- The right side of a rigid wheelchair: seat rail and front leg.
- Datum: the seat rail's rear end, x forward along it, y down.
- Seat: M5 screws from above at x 38, 92, 146, 248, 350 and 426, on straight rail.
- Backrest and axle carrier: M6 bolts across the rail at x 12 and 62. The carrier also has an M5 screw from the inner side at x 214.
- Footrest: a 27.9 mm spigot enters the leg's lower end at x 517, y 354, and 18.5 mm further inward than the rail. The leg there runs 4 degrees back from square to the rail.
- A cross brace at x 292 and a caster arm 47 mm above the leg's end are welded on, both coped for 32 mm round.
- Load: 735 N, up to 100 mm ahead of the x 214 screw, with the casters off the floor.
- Rain. 100 a year.

Rail and leg are one 32 × 2 mm tube with one bend, so no weld lies at the corner. 6061 bends as T4 and welds in the shop; ageing then brings the tube to T6. The 28 mm bore takes the footrest's spigot.

The bend is 94 degrees at 100 mm radius. It begins at x 434.5, just past the last seat screw; at 110 mm radius that screw would fall on the curve. The whole plane of the bend tilts inward by 3 degrees, which draws in the leg's end without a second bend. The holes are drilled 3 degrees off that plane, so that they stand true to the seat.

At the x 214 screw the bending is 735 × 100 = 73,500 N mm, and 73,500 / 1,331 gives 55 MPa. The cross holes lie at mid-height, where bending stress is least. The seat's holes lie on top, where it is greatest: at x 248 the bending is 735 × 66 = 48,510 N mm, which gives 36 MPa, and about three times that, 109 MPa, at the hole's edge. T6 yields at 240 MPa. The M5 screws go into rivet nuts in 7 mm holes, since a 2 mm wall is too thin for a thread.

CAD program (CadQuery, mm):

```python
"""Right side frame. X runs forward from the rail's rear end, Y down the plane of the bend, which leans 3 degrees inward from the brief's y, and Z inward."""

import math
import cadquery as cq


def sin(angle):
    return math.sin(math.radians(angle))


def cos(angle):
    return math.cos(math.radians(angle))


FRAME_D = 32
FRAME_WALL = 2
FRAME_ANGLE = 94
TAPER = 3
SEAT_RAIL, FRAME_BEND, FRONT_LEG = 434.5, 100, 248
SEAT_SCREWS = (426, 350, 248, 146, 92, 38)  # forward from the rail's end
RIVET_NUT_D = 7
RAIL_BOLTS = (62, 12)
RAIL_HOLE = 214
CLEAR = {3: 3.4, 4: 4.5, 5: 5.5, 6: 6.6, 8: 9}


def bend_point(angle):
    """A point on the bend's centre line, by the angle turned from the rail."""
    return SEAT_RAIL + FRAME_BEND * sin(angle), FRAME_BEND * (1 - cos(angle))


def frame_axes(side):
    """Up and across the chair, as its side frame sees them."""
    return (0, -cos(TAPER), side * sin(TAPER)), (0, side * sin(TAPER), cos(TAPER))


FRAME_CROSS_HOLES = [*((x, CLEAR[6]) for x in RAIL_BOLTS), (RAIL_HOLE, 5.5)]
side = 1

up, across = frame_axes(side)
up_plane = cq.Plane(origin=(0, 0, 0), xDir=(1, 0, 0), normal=up)
across_plane = cq.Plane(origin=(0, 0, 0), xDir=(1, 0, 0), normal=across)

centre_line = (
    cq.Workplane("XY")
    .moveTo(0, 0)
    .lineTo(SEAT_RAIL, 0)
    .threePointArc(bend_point(FRAME_ANGLE / 2), bend_point(FRAME_ANGLE))
    .polarLine(FRONT_LEG, FRAME_ANGLE)
    .wire()
)
frame = (
    cq.Workplane("YZ")
    .circle(FRAME_D / 2)
    .circle(FRAME_D / 2 - FRAME_WALL)
    .sweep(centre_line)
)

# M5 rivet nuts
frame = frame.cut(
    cq.Workplane(up_plane)
    .pushPoints([(x, 0) for x in SEAT_SCREWS])
    .circle(RIVET_NUT_D / 2)
    .extrude(FRAME_D)
)
for x, d in FRAME_CROSS_HOLES:
    frame = frame.cut(
        cq.Workplane(across_plane).center(x, 0).circle(d / 2).extrude(FRAME_D, both=True)
    )
# M5 rivet nut for the axle carrier
frame = frame.cut(
    cq.Workplane(across_plane)
    .center(RAIL_HOLE, 0)
    .circle(RIVET_NUT_D / 2)
    .extrude(side * FRAME_D)
)

result = frame
```
